Two of these rails flank the carriage of a microgripper, so we need 300 a year. Take the middle of the roller track as datum, x along the track, y away from the carriage.

Crossed rollers, 1.5 mm in diameter, run on the datum line, with up to about 30 N on each. They come in a cage that is pushed in from the end. The carriage's face lies at y −0.35. The base's seat is at z −2 and its edge at y 4.25, with three M1.6 threads at y 2.35, x 0 and ±9, for instrument screws with low heads, 2.8 mm across and 0.8 mm high. The base also has notches at |x| 4 to 7.61, y up to 1.55, or 1.75 on the preloaded side, 3 mm deep, with corners of 0.65 mm radius. One rail is drawn against the notch's outer wall; the other is pushed inwards there by screws at x ±6, z −3.4, to preload the rollers.

A finger rests on top at z 2 and is screwed with M1.6 to the end face at x 15, y 2.35, z 0. Clean, dry air.

Rollers need a hard, true groove, so the rail is 420 stainless steel: milled and tapped soft, hardened right through in vacuum and tempered, then the V is ground together with the seat. Only 0.39 mm of steel parts the V from the screw holes, too little for induction hardening along the V alone. A 0.4 mm relief at the bottom of the V clears the wheel. Each end of the groove opens over 0.6 mm, so that the cage enters easily.

Two lugs, 3.2 × 1.2 mm and 2.6 mm deep, go into the base's notches and take the locating or preload force below the track. Their outer corners have a 0.7 mm radius, which clears the notch's 0.65 mm corners.

The three screw holes are 1.8 mm, so the rail can still shift when the preload is set. Counterbores 1 mm deep sink the heads below the face that carries the finger. Both ends have an M1.6 thread, 3.6 mm deep. The rail is therefore the same from either end, and one pattern serves both sides.

The part in FreeCAD (millimetres):

```python
"""Outer rail. The origin lies on the roller track's centre line."""

import math
import FreeCAD as App
import Part
from FreeCAD import Vector

M16 = (1.6, 0.35, 1.7)
mouth = 0.1  # lead-in of tapped holes
stage_length = 30
stage_width = 17
rail_height = 4
rail_gap = 0.7
slide_width = 7.8
rail_width = (stage_width - slide_width) / 2 - rail_gap
race_y = (slide_width + rail_gap) / 2
race_relief = 0.4
race_lead = (0.6, 0.1)  # length of the lead-in at each groove's end, and how far each flank opens
rail_screw_y = 6.6
rail_screw_pitch = 9
rail_hole = 1.8  # leaves room to set the preload
rail_cbore = (3, 1)
rail_chamfer = 0.2
end_thread = 3.6
lug_x = 6
lug = (3.2, 1.2, 2.6)  # under the outer rails, for the shoulder and the preload screws
lug_r = 0.7
lug_lead = 0.3
roller_d = 1.5
SIDES = (1, -1)
lug_end = lug_x + lug[0] / 2


def polygon(points):
    return Part.makePolygon(points + points[:1])


def race_section(x):
    """Both V-grooves of one roller track, with the reliefs for the grinding wheel."""
    r = roller_d / math.sqrt(2)
    h = race_relief / 2
    points = [(r, -h), (r, h), (r - h, h), (0, r), (h - r, h),
              (-r, h), (-r, -h), (h - r, -h), (0, -r), (r - h, -h)]
    return Part.Face(polygon([Vector(x, y, z) for y, z in points]))


def race_lead_in():
    """What opens the grooves of one roller track at its end, where the cage goes in; the end lies at x = 0."""
    sections = []
    for x, side in ((-race_lead[0], roller_d), (0, roller_d + 2 * race_lead[1])):
        r = side / math.sqrt(2)
        sections.append(polygon([Vector(x, r, 0), Vector(x, 0, r), Vector(x, -r, 0), Vector(x, 0, -r)]))
    return Part.makeLoft(sections, True, True)


def race_ends(length, *tracks):
    return [App.Placement(Vector(s * length / 2, y, 0), App.Rotation(Vector(0, 0, 1), 90 - 90 * s))
            for s in SIDES for y in tracks]


hole_y = rail_screw_y - race_y
x0 = -stage_length / 2
y0 = rail_gap / 2
y1 = y0 + rail_width
top = rail_height / 2

profile = Part.Face(polygon([
    Vector(x0, y0, -top),
    Vector(x0, y1, -top),
    Vector(x0, y1, top - rail_chamfer),
    Vector(x0, y1 - rail_chamfer, top),
    Vector(x0, y0, top),
]))
along = Vector(stage_length, 0, 0)
rail = profile.extrude(along).cut(race_section(x0).extrude(along))

lugs = []
for s in SIDES:
    block = Part.makeBox(*lug, Vector(s * lug_x - lug[0] / 2, y0, -top - lug[2]))
    corners = [e for e in block.Edges
               if e.BoundBox.ZLength > lug[2] / 2 and e.CenterOfMass.y > y0 + lug[1] / 2]
    block = block.makeFillet(lug_r, corners)
    x, z = s * lug_end, -top - lug[2]
    lead = Part.Face(polygon([
        Vector(x + lug_lead, 0, z),
        Vector(x, 0, z + lug_lead),
        Vector(x - lug_lead, 0, z),
        Vector(x, 0, z - lug_lead),
    ])).extrude(Vector(0, rail_width, 0))
    lugs.append(block.cut(lead))
rail = rail.multiFuse(lugs).removeSplitter()

for end in race_ends(stage_length, 0):
    rail = rail.cut(race_lead_in().transformed(end.toMatrix()))

for i in (-1, 0, 1):
    x = i * rail_screw_pitch
    rail = rail.cut(Part.makeCylinder(rail_hole / 2, rail_height + 2, Vector(x, hole_y, -top - 1)))
    rail = rail.cut(Part.makeCylinder(rail_cbore[0] / 2, rail_cbore[1], Vector(x, hole_y, top - rail_cbore[1])))

for s in SIDES:
    point = Vector(s * stage_length / 2, hole_y, 0)
    inward = Vector(-s, 0, 0)
    rail = rail.cut(Part.makeCylinder(M16[0] / 2, end_thread, point, inward))
    rail = rail.cut(Part.makeCone(M16[0] / 2 + mouth, M16[0] / 2, mouth, point, inward))

result = rail
Part.show(result)
```
